The rear half of a two-part piston guides it in a 25 mm bore and tells outside switches where it is. Datum: the face that lands on the rear buffer, Z towards the front half.

- Joint with the front half at Z = 3.8; that half's rim covers the outer edge there.
- Split guide band 25 × 22 × 3 mm, loaded by up to 600 N across.
- Ring magnet 19 × 13 × 2 mm, glued, carrying no load.
- Rod pilot 5.97 mm; an M5 nut clamps the stack from behind.
- Buffer's hole 12 mm. Behind it, nut and piston have a pocket 11 mm wide.
- 1,500 a year.

The band has to lie on metal, since a brittle magnet can't take 600 N. Its seat is 22 mm across and 3.1 mm wide, between a 0.7 mm land here and the front half's rim. The magnet sits inside it, in a face groove 2.1 mm deep, with 1.4 mm of aluminium between the two. Glue fills the 0.1 mm left around the magnet.

Tilt also tries to rock the half on its rod. A boss 10 mm across and 1.5 mm high under the nut lengthens the bore to 5.3 mm, and still fits inside the buffer's hole.

The outside is 24.5 mm, clear of the bore, so only the band runs on it.

It is turned from 6061-T6 bar, with band seat and bore in one chucking to hold them within 0.02 mm. The magnet's groove is milled afterwards.

CAD program (CadQuery, mm):

```python
"""Rear piston half. Its rim carries the wear band, and a groove in its face the magnet. It meets the buffer on z = 0."""

import cadquery as cq

STROKE = 15
BARREL_L = 15 + STROKE
EDGE = 0.3  # edge break
SPIGOT_H = 2.7
BUFFER_PROUD = 1  # the hardest rated blow takes 0.6 of this
PISTON_D = 24.5  # only the wear band meets the bore
PISTON_BORE = 6
FRONT_LAND, MIDDLE_LAND = 0.8, 0.7
PISTON_GROOVE_W = 2.3
PISTON_EDGE = 0.2
BAND_SEAT_D, BAND_W, BAND_END_PLAY = 22, 3, 0.1  # the band lies on the metal of the rear half
MAGNET_OD, MAGNET_ID, MAGNET_T = 19, 13, 2
GLUE_GAP = 0.1  # the magnet is bedded in its groove and carries no load
BOSS_D, BOSS_H = 10, 1.5  # under the nut; lengthens the rear half's seat on the rod
PISTON_L = BARREL_L - STROKE - 2 * (SPIGOT_H + BUFFER_PROUD)
FRONT_HALF_T = FRONT_LAND + PISTON_GROOVE_W + MIDDLE_LAND
REAR_HALF_T = PISTON_L - FRONT_HALF_T
REAR_LAND = REAR_HALF_T - BAND_W - BAND_END_PLAY
MAGNET_ROOM = (MAGNET_ID - 2 * GLUE_GAP, MAGNET_OD + 2 * GLUE_GAP, MAGNET_T + GLUE_GAP)


def turned(*outline):
    """A body of revolution about z from (diameter, z) corners."""
    return (
        cq.Workplane("XZ")
        .polyline([(d / 2, z) for d, z in outline])
        .close()
        .revolve(360, (0, 0, 0), (0, 1, 0))
    )


top, edge = REAR_HALF_T, PISTON_EDGE
half = turned(
    (PISTON_BORE, -BOSS_H),
    (BOSS_D - 2 * edge, -BOSS_H),
    (BOSS_D, edge - BOSS_H),
    (BOSS_D, 0),
    (PISTON_D - 2 * edge, 0),
    (PISTON_D, edge),
    (PISTON_D, REAR_LAND),
    (BAND_SEAT_D, REAR_LAND),
    (BAND_SEAT_D, top - EDGE),
    (BAND_SEAT_D - 2 * EDGE, top),
    (PISTON_BORE + 2 * edge, top),
    (PISTON_BORE, top - edge),
)

bore, outside, depth = MAGNET_ROOM
magnet_groove = (
    cq.Workplane("XY", origin=(0, 0, top - depth))
    .circle(outside / 2)
    .circle(bore / 2)
    .extrude(depth)
)

result = half.cut(magnet_groove)
```
